One side wall of the frame between a rover's hull and its decks, 430 mm long between two end plates, carries 100 N at rest and 300 N over bumps. Lengths count from the front end, heights from the hull's lid, depths inward from the outer face. M5 screws enter the lid at 72, 152, 272 and 352, 16 deep. The front deck's underside is at height 64 and ends at 230, with M5 screws from above at 14 and 214, 16 deep; under it a cross beam, 110 wide and 12 thick, passes from 55 to 165. A rail for the higher rear deck lies on the outer face from 237 rearward, held by M6 bolts at 282 and 388, height 68. Corner pieces inside take M5 screws 42 from each end, at heights 16 and 48. It stands in snow and meltwater; three are needed a year.

All the screws come from above or from outside, so one folded channel can serve every neighbour. I use 2 mm 5052-H32, laser-cut and folded, with both flanges turned inward.

- **Bottom flange:** 26 mm wide, full length, for the four lid screws.
- **Top flange:** in two lengths, 0 to 54.5 and 165.5 to 230, which leaves 0.5 mm on each side of the beam.
- **Notch:** between them the web ends at height 52 and the beam rests on its edge. 300 N on 110 x 2 mm is 1.4 MPa.
- **Ear:** from 237 to the rear the web rises to 80, to back the rail round its bolts.
- **Nut holes:** 6.4 mm in the top flange and 8.7 in the ear take pressed-in nuts, because the inside can't be reached with a spanner once the decks are on.

The model, in build123d:

```python
"""Left riser."""

import math
from functools import cache
from build123d import *

CUT = Mode.SUBTRACT
CLEAR = {3: 3.4, 4: 4.5, 5: 5.5, 6: 6.6, 8: 9, 10: 11}  # clearance holes, ISO 273
CLINCH = {3: (4.2, 6.3, 1.5), 4: (5.4, 7.9, 2), 5: (6.4, 8.7, 2), 6: (8.7, 11, 4)}  # hole, body, height
BEND_R = {1.5: 1.5, 2: 2, 3: 4, 4: 5}  # inside radius by sheet thickness
WHEEL_D = 142
TRACK_T = 5
CLEAT_H = 4
AXLE_Z = WHEEL_D / 2 + TRACK_T + CLEAT_H
HULL_W = 216
HULL_TOP = 55
FLANGE_W = 26
FLANGE_HOLE_Y = 92
LID_T = 2
GASKET_GAP = 1
SIDE_SCREW_XS = (-140, -60, 60, 140)
LID_TOP = AXLE_Z + HULL_TOP + GASKET_GAP + LID_T
FRAME_X0 = -212
FRAME_X1 = 218
FRAME_H = 64
FRAME_T = 2
EAR_H = 80
ANGLE_SIDE_HOLE = 42
ANGLE_SPAN = 32
ANGLE_ZS = [FRAME_H / 2 + s * ANGLE_SPAN / 2 for s in (-1, 1)]
RISER_HOLES = [(x, z) for x in (FRAME_X0 + ANGLE_SIDE_HOLE, FRAME_X1 - ANGLE_SIDE_HOLE) for z in ANGLE_ZS]
BEAM_X, BEAM_W, BEAM_T = -102, 110, 12
DECK_X1 = 18
DECK_SCREW_XS = (-198, 2)
RAIL_X = 123
RAIL_L = 196
RAIL_BOLT_XS = (-53, 53)
RAIL_BOLT_Z = 206


def block(x0, x1, y0, y1, z0, z1, mode=Mode.ADD):
    with Locations(((x0 + x1) / 2, (y0 + y1) / 2, (z0 + z1) / 2)):
        Box(abs(x1 - x0), abs(y1 - y0), abs(z1 - z0), mode=mode)


def bosses(points, d, start, end, plane=Plane.XY, mode=Mode.ADD):
    """Cylinders at points of a plane, from start to end along its normal."""
    with Locations(*[plane.location * Pos(x, y, (start + end) / 2) for x, y in points]):
        Cylinder(d / 2, abs(end - start), mode=mode)


def holes(points, d, start=-500, end=500, plane=Plane.XY):
    bosses(points, d, start, end, plane, CUT)


def prism(sketch, start, end, plane=Plane.XY, mode=Mode.ADD):
    """A sketch extruded from start to end along the plane's normal."""
    return extrude(plane.offset(start) * sketch, end - start, dir=plane.z_dir, mode=mode)


def strip(points, t, r):
    """The section of bent sheet, t thick, to the left of a line of points, with inside radius r."""
    corners = [Vector(*p) for p in points]
    ways = [(b - a).normalized() for a, b in zip(corners, corners[1:])]
    lefts = [Vector(-way.Y, way.X) for way in ways]
    edges = [Edge.make_line(corners[k], corners[k] + lefts[k] * t) for k in (0, -1)]
    for off in (0, t):
        last = corners[0] + lefts[0] * off
        for k, corner in enumerate(corners[1:-1]):
            turn = math.atan2(ways[k].cross(ways[k + 1]).Z, ways[k].dot(ways[k + 1]))
            back = (r + t if turn > 0 else r) * math.tan(abs(turn) / 2)
            start, end = corner - ways[k] * back + lefts[k] * off, corner + ways[k + 1] * back + lefts[k + 1] * off
            edges += [Edge.make_line(last, start), Edge.make_tangent_arc(start, ways[k], end)]
            last = end
        edges.append(Edge.make_line(last, corners[-1] + lefts[-1] * off))
    return Face(Wire(edges))


def folded(points, t, start, end, plane, r=None):
    prism(strip(points, t, r or BEND_R[t]), start, end, plane)


RAIL_BOLTS = [(RAIL_X + x, RAIL_BOLT_Z - LID_TOP) for x in RAIL_BOLT_XS]


@cache
def make_left_riser():
    """A channel, notched for the deck beam, with an ear for the deck rail. Its +y points inward; x runs to the rear, and x = 0 lies 212 behind the front end."""
    notch, ear = FRAME_H - BEAM_T, RAIL_X - RAIL_L / 2
    with BuildPart() as riser:
        folded([(0, notch), (0, 0), (FLANGE_W, 0)], FRAME_T, FRAME_X0, FRAME_X1, Plane.YZ)
        for x0, x1 in ((FRAME_X0, BEAM_X - BEAM_W / 2 - 0.5), (BEAM_X + BEAM_W / 2 + 0.5, DECK_X1)):
            folded([(FLANGE_W, FRAME_H), (0, FRAME_H), (0, notch)], FRAME_T, x0, x1, Plane.YZ)
        block(ear, FRAME_X1, 0, FRAME_T, notch, EAR_H)
        holes([(x, HULL_W / 2 - FLANGE_HOLE_Y) for x in SIDE_SCREW_XS], CLEAR[5], end=FRAME_T)
        holes([(x, HULL_W / 2 - FLANGE_HOLE_Y) for x in DECK_SCREW_XS], CLINCH[5][0], FRAME_H - FRAME_T)
        holes(RISER_HOLES, CLEAR[5], plane=Plane.XZ)
        holes(RAIL_BOLTS, CLINCH[6][0], plane=Plane.XZ)
    return riser.part


result = make_left_riser()
```
